A robot's hollow lower arm has a round window, 96 mm across, that must be closed to keep oil mist and dust off the cable loom inside. Around the window's centre lies a machined seat 145 mm across with four M4 threads on a 120 mm circle, and when the elbow folds fully, the upper arm's housing sweeps past only 9 mm above that seat. The cover carries no load; 1,000 are made a year.

The 9 mm gap settles the shape. I use a flat disc of 4 mm S235 sheet and sink the screw heads into it, so 5 mm stays free for the passing housing. Cap heads on top would add 4 mm and leave 1 mm, less than I would trust to paint, play and a loose screw.

The disc is 142 mm across. It overlaps the window by 23 mm all round and stays within the seat. Four 4.5 mm holes on the 120 mm circle have 90° countersinks 9 mm wide, the size of an M4 head. They go 2.25 mm deep, so 1.75 mm of straight hole is left beneath.

It is laser cut, countersunk, tumbled to take the burr off, and painted.

The part in OpenSCAD (millimetres):

```openscad
// Arm cover.

$fn = 192;

eps = 0.01;

SHEET = 4;
ARM_COVER_DIAMETER = 142;
ARM_COVER_SCREWS_CIRCLE = 120;
ARM_COVER_SCREWS_ANGLES = spaced(4, 45);
ARM_COVER_SCREWS_THREAD = 4;

HOLE_RADIUS = ARM_COVER_SCREWS_THREAD / 2 + 0.25;
COUNTER_SINK_RADIUS = 4.5;

function spaced(count, start = 0) = [for (k = [0 : count - 1]) start + 360 * k / count];

module ring(circle, angles) {
    for (angle = angles)
        rotate([0, 0, angle])
            translate([circle / 2, 0, 0])
                children();
}

// Through hole with a 90 degree countersink at the top of the sheet
module counter_sink_hole(radius, counter_sink_radius) {
    rotate_extrude()
        polygon([
            [0, -eps],
            [radius, -eps],
            [radius, SHEET - (counter_sink_radius - radius)],
            [counter_sink_radius + eps, SHEET + eps],
            [0, SHEET + eps]
        ]);
}

difference() {
    cylinder(h = SHEET, d = ARM_COVER_DIAMETER);
    ring(ARM_COVER_SCREWS_CIRCLE, ARM_COVER_SCREWS_ANGLES)
        counter_sink_hole(HOLE_RADIUS, COUNTER_SINK_RADIUS);
}
```
